- Two of these span the rim of a rotary feeder, and each carries a sliding block with a blade that steers parts on the disc. 600 a year.
- Datum: the disc's axis, and the tops of two 16 mm round supports.
- Supports: radius 263, 24° apart, each taking an M6 screw from above.
- Block: hangs below on two M4 cap screws, 7° apart on the same radius. It must slide at least 20 mm either way along the rim and keep its distance and angle to it.
- Load: a jam against the blade, 100 N in the disc's direction, 41 below the supports' tops.
- Operators reset it by hand at each change of parts; it gets wiped down.
- Outer limit: radius 275.

Because the block must keep its angle to the rim, the guide has to be curved. The bridge is an arc 16 wide on radius 263, with a 4.5 slot on the same radius. Two screws 7° apart in a curved slot hold the block tangent wherever it stands. The slot lets them travel 5° either way, which is 23 mm.

I cut it from 5 mm 304 by laser, since it is handled and wiped, and then mill one ledge. The ledge is 8.2 wide and 2.4 deep. It sinks the M4 heads, so that only 1.6 stands proud, and leaves 2.6 of metal under them.

A jam of 100 N acts 43.5 below the middle of the plate: 4.4 N m. With the block at the end of its travel, the weakest section, through the slot and its ledge, sees less than 100 MPa, under half of what 304 yields at.

The 6.6 holes for the supports stay 8.3 clear of the chamfer round the ledge's end.

With square edges, laser-cut 304 would cut a hand or catch the cloth. So the outline's upper and lower edges and the ledge's upper edge have a 0.4 chamfer. The upper ones are milled along with the ledge, the lower one after the piece is turned over. The edges of the slot and the holes are only deburred: a finger doesn't enter 4.5, and the holes lie between screw heads and supports.

The model, in FreeCAD:

```python
"""Bridge."""

import math
import FreeCAD as App
import Part
from FreeCAD import Vector

CLEAR = {2: 2.4, 2.5: 2.9, 3: 3.4, 4: 4.5, 5: 5.5, 6: 6.6, 8: 9, 10: 11}  # ISO 273 medium


def polar(radius, angle):
    return Vector(radius * math.cos(math.radians(angle)), radius * math.sin(math.radians(angle)), 0)


BRIDGE_R = 263
BRIDGE_HALF = 12
BRIDGE_W = 16
BRIDGE_T = 5
SLOT_HALF, LEDGE_W, LEDGE_DEEP = 8.5, 8.2, 2.4
EDGE_BREAK = 0.4  # chamfer on cut edges that a hand meets


def bridge_arc(half, width):
    """A slot's outline along the bridge's circle."""
    r = width / 2
    outer, inner = BRIDGE_R + r, BRIDGE_R - r
    arcs = [
        Part.Arc(polar(outer, -half), polar(outer, 0), polar(outer, half)),
        Part.Arc(polar(outer, half), polar(BRIDGE_R, half) + polar(r, half + 90), polar(inner, half)),
        Part.Arc(polar(inner, half), polar(inner, 0), polar(inner, -half)),
        Part.Arc(polar(inner, -half), polar(BRIDGE_R, -half) + polar(r, -half - 90), polar(outer, -half)),
    ]
    return Part.Face(Part.Wire([arc.toShape() for arc in arcs]))


bridge = bridge_arc(BRIDGE_HALF + 0.5, BRIDGE_W).extrude(Vector(0, 0, BRIDGE_T))
bridge = bridge.cut(bridge_arc(SLOT_HALF, CLEAR[4]).extrude(Vector(0, 0, BRIDGE_T)))
for k in (-1, 1):
    bridge = bridge.cut(Part.makeCylinder(CLEAR[6] / 2, BRIDGE_T, polar(BRIDGE_R, k * BRIDGE_HALF)))

recess = bridge_arc(SLOT_HALF, LEDGE_W).extrude(Vector(0, 0, LEDGE_DEEP))
bridge = bridge.cut(recess.translated(Vector(0, 0, BRIDGE_T - LEDGE_DEEP)))

under, *_, top = sorted(bridge.Faces, key=lambda f: f.CenterOfMass.z)
*_, ledge, outline = sorted(top.Wires, key=lambda w: w.Length)  # the support holes are shorter, and stay square under their screws
bridge = bridge.makeChamfer(EDGE_BREAK, [*outline.Edges, *ledge.Edges, *under.OuterWire.Edges])

result = bridge
Part.show(result)
```
